- The last member of a robot gripper's finger. It holds the gripping pad square to the object.
- Datum: inner pivot at (0, 0), y toward the tip, x away from the object.
- Inner link: slot 4.2 mm wide, 3 mm pin at (0, 0). Outer link: the same at (14.4, −5.8). Bought bushes turn on both pins, 4.5 mm outside and 3 mm long.
- Pad: 8 mm wide, its back at x = −0.3, from y = 6 to y = 34. Two M2 screws at y = 12 and 25 come through it from the front and reach x = 4.2.
- Load: 235 N in +x at y = 20, with every full grip.
- It should be slim, to reach between parts in a tray.
- 4,000 a year.

A slim finger has to be strong, so the material comes first. The blade is 4.2 mm thick and 6 mm wide, and it narrows to the 4 mm that fits the links' slots just above the inner pivot. There the grip's 3.7 N m acts on 13.8 mm³, about 270 MPa, and it comes with every full grip. Aluminium 7075 has a fatigue strength near 160 MPa fully reversed. For a load that comes and goes, that allows a peak of about 250 MPa, before the notch effect of the fillets is counted. That is too little, so I take 42CrMo4, quenched and tempered.

A 1 mm blend in the width and fillets of 2.1 and 2.5 mm ease the step at the root.

The eyes have a 3.8 mm radius, which leaves 1.55 mm round the bushes, and a straight bar joins them. The M2 threads go right through the blade, so the screws use all 4.2 mm. The tip's back corner is cut off by 2.5 mm. A small blind hole sits between the threads. It is milled from both sides and blackened.

The part in build123d (millimetres):

```python
"""Fingertip carrier. Fingertip carrier, about its inner eye: a thin straight finger on the bar that joins both eyes."""

from collections import namedtuple
from math import atan2, degrees, dist
from build123d import *

PITCH = {2: 0.4, 2.5: 0.45, 3: 0.5, 4: 0.7, 5: 0.8, 6: 1.0, 8: 1.25}
INNER_PIVOT, CRANK_PIVOT = (9.2, 69.2), (23.6, 63.4)
EYE = 3.8
BLADE = 4
BUSH_D = 4.5
FINGER_TIP = 31.5
FINGER_THICK = 4.2
FINGER_WIDTH = 6
FINGER_BEVEL = 2.5
FINGER_HOLE = (1.5, 2)
FINGER_FILLETS = (2.1, 2.5)  # radii at the eye and toward the heel
FINGER_RAMP, FINGER_BLEND = EYE + 0.2, (FINGER_WIDTH - BLADE) / 2  # where the blade begins to widen to the finger, and the radius
PAD_BACK = 0.3
PAD_SCREW, PAD_SCREWS = (2, 8), (12, 25)  # thread and length; places along the finger
CUT = Mode.SUBTRACT
Bore = namedtuple("Bore", "at into d depth tap sink ream pitch", defaults=(0, 0, False, 0))  # tap: length of thread


def bearing_of(a, b):
    return degrees(atan2(b[1] - a[1], b[0] - a[0]))


def tapped(at, into, m, length):
    """A thread, drilled three pitches deeper than it is tapped; here both depths go right through the blade."""
    return Bore(at, into, m, length + 3 * PITCH[m], tap=length)


def drill(bores):
    """Cuts holes, threads and countersinks into the part that is being built."""
    for b in bores:
        core = (b.d - (b.pitch or PITCH[b.d]) if b.tap else b.d) / 2
        mouth = [(b.sink / 2 + 0.18, -0.18), (b.d / 2, (b.sink - b.d) / 2)] if b.sink else [(b.d / 2, 0)]
        thread = [(b.d / 2, b.tap), (core, b.tap), (core, b.depth)] if 0 < b.tap < b.depth else [(b.d / 2, b.depth)]
        with BuildSketch(Plane(Plane(b.at, z_dir=b.into).location * Plane.XZ.location)) as section:
            Polygon((0, mouth[0][1]), *mouth, *thread, (0, b.depth), align=None)
        revolve(section.sketch, Axis(b.at, b.into), mode=CUT)


def bar(a, b, width, mode=Mode.ADD):
    """A round-ended bar from a to b in the sketch that is being drawn."""
    with Locations(((a[0] + b[0]) / 2, (a[1] + b[1]) / 2)):
        SlotCenterToCenter(dist(a, b), width, rotation=bearing_of(a, b), mode=mode)


HEEL = (CRANK_PIVOT[0] - INNER_PIVOT[0], CRANK_PIVOT[1] - INNER_PIVOT[1])  # the carrier's outer eye, from its inner one


def pivot_holes(top, *holes):
    return [Bore((*p, top), (0, 0, -1), d, 2 * top + 1, ream=True) for p, d in holes]


FINGER_BACK = FINGER_THICK - PAD_BACK


def carrier_holes():
    """The eyes, the threads for the pad, and the small hole between them."""
    inward = (-1, 0, 0)
    return (pivot_holes(FINGER_WIDTH / 2, ((0, 0), BUSH_D), (HEEL, BUSH_D))
            + [tapped((FINGER_BACK, y, 0), inward, PAD_SCREW[0], FINGER_THICK + 1) for y in PAD_SCREWS]
            + [Bore((FINGER_BACK + 0.5, sum(PAD_SCREWS) / 2, 0), inward, *FINGER_HOLE)])


with BuildPart() as carrier:
    with BuildSketch() as outline:
        with Locations((-PAD_BACK, 0)):
            Rectangle(FINGER_THICK, FINGER_TIP, align=Align.MIN)
        bar((0, 0), HEEL, 2 * EYE)
        chamfer(outline.vertices().sort_by_distance((FINGER_BACK, FINGER_TIP, 0))[0], FINGER_BEVEL)
        for x, size in zip((-PAD_BACK, FINGER_BACK), FINGER_FILLETS):
            fillet(outline.vertices().sort_by_distance((x, EYE, 0))[0], size)
    extrude(amount=FINGER_WIDTH / 2, both=True)
    with BuildSketch(Plane.YZ):
        with Locations([(FINGER_RAMP + FINGER_BLEND, side * (BLADE + FINGER_WIDTH) / 2) for side in (1, -1)]):
            RectangleRounded(FINGER_TIP, FINGER_WIDTH, FINGER_BLEND, align=(Align.MAX, Align.CENTER))
    extrude(amount=FINGER_TIP, both=True, mode=CUT)
    drill(carrier_holes())

result = carrier.part
```
